At the elbow of a folding crane arm the hoisting rope passes between two pulleys of 80 mm pitch diameter, 89 mm apart, on a sliding carrier. As the arm folds, up to 158° either way, the rope wraps one pulley and the hook would rise. A cam fixed to the outer link must let the carrier give way, so that the rope's path stays nearly constant.

Heights from the fork plate that it lies on; the pin's axis is the centre:
- Elbow pin, 40 mm; its head, 74 mm across, lies from 3 to 8 mm and clamps the cam. Two M6 screws pass through it, 28 mm ahead of the axis and 28 mm behind.
- Carrier disc, 154 mm across, underside at 21.5 mm, on a 1 mm slip disc.
- Two rollers, 19 mm across and 11.8 high, hang from the carrier, 24 mm behind its middle and 36 mm to each side. Relative to the outer link, the carrier turns back by 0.66 of the fold.
- Roller force: up to 3.1 kN.
- Greased, indoors; 120 a year.

A narrow roller pressing with 3.1 kN would dent mild steel, so the cam is quenched and tempered 42CrMo4. It is turned from bar, then held by a spigot while track, bore and screw holes are milled. Zinc keeps off rust; track and bore are masked to hold their size.

The track is the inside wall of a window: two arcs of 78 mm radius, centred 4 mm ahead of the pin and 26 mm to each side, one for each way of folding. Corners of 20 mm ahead and 45 mm behind join them. The wall stands from 8 to 20.5 mm, just over the roller's height.

The top face carries the slip disc, so the outside is 154 mm like the carrier, set 7 mm ahead of the pin. Below, it tapers to a 116 mm foot. A 74.5 mm recess takes the pin's head and leaves 3 mm of floor for it to clamp.

How steady the hook stays must be measured on an arm.

CAD program (OpenSCAD, mm):

```openscad
// Elbow cam. As the arm folds, its wall lets the working pulley give way by as much rope as the wrap takes up: the hook keeps its height, so the load doesn't turn the arm. The origin is the middle of the 154 mm outside, on the fork plate and 7 mm ahead of the pin's axis; x points ahead, along the outer link.

$fn = 240;
eps = 0.01;

CLEAR_6 = 6.6;
LEAD_IN = 0.5;
SLIP = 0.02;  // the bore is this much over the pin's nominal 40 mm, so that the pin slides in by hand
PIN_D = 40;
PIN_HEAD_D = 74;
PIN_HEAD_T = 5;
PIN_KEEPER_PITCH = 56;
CAM_D = 154;
CAM_FOOT_D = 116;
CAM_CONE = 9;
CAM_H = 20.5;
CAM_FLOOR = 8;
CAM_X = 7;  // its middle, ahead of the pin
// two arcs, about a place each side of the link; their corners' radii, ahead and behind
TRACK_R = 78;
TRACK_AT = [4, 26];
TRACK_ENDS = [20, 45];

PIN_HEAD_Z = CAM_FLOOR - PIN_HEAD_T;
PIN_HOLE = PIN_D + SLIP;
KEEPER_AT = [-PIN_KEEPER_PITCH / 2, PIN_KEEPER_PITCH / 2];
CAM_OUTSIDE = [
    [CAM_FOOT_D / 2, 0],
    [CAM_D / 2, CAM_CONE],
    [CAM_D / 2, CAM_H - LEAD_IN],
    [CAM_D / 2 - LEAD_IN, CAM_H]
];
CAM_RECESS_D = PIN_HEAD_D + 0.5;

// Points along an arc, without its last one, where the next arc starts.
function arc(centre, r, from, to) =
    let (n = ceil($fn * (to - from) / 360))
    [for (i = [0 : n - 1])
        let (a = from + (to - from) * i / n)
        centre + r * [cos(a), sin(a)]];

module cam_window() {
    side = TRACK_AT[1];
    // each corner's middle, along x, and half the angle that it turns
    mid = [for (r = TRACK_ENDS) sqrt(pow(TRACK_R - r, 2) - side * side)];
    half = [for (r = TRACK_ENDS) asin(side / (TRACK_R - r))];

    translate([TRACK_AT[0] - CAM_X, 0])
        polygon(concat(
            arc([mid[0], 0], TRACK_ENDS[0], -half[0], half[0]),
            arc([0, -side], TRACK_R, half[0], 180 - half[1]),
            arc([-mid[1], 0], TRACK_ENDS[1], 180 - half[1], 180 + half[1]),
            arc([0, side], TRACK_R, 180 + half[1], 360 - half[0])
        ));
}

module cam() {
    difference() {
        rotate_extrude()
            polygon(concat([[0, 0]], CAM_OUTSIDE, [[0, CAM_H]]));

        translate([0, 0, CAM_FLOOR])
            linear_extrude(CAM_H)
                cam_window();

        translate([-CAM_X, 0, 0]) {
            translate([0, 0, PIN_HEAD_Z])
                cylinder(d = CAM_RECESS_D, h = CAM_H);
            translate([0, 0, -eps])
                cylinder(d = PIN_HOLE, h = CAM_H);
            for (x = KEEPER_AT)
                translate([x, 0, -eps])
                    cylinder(d = CLEAR_6, h = CAM_H);
        }
    }
}

cam();
```
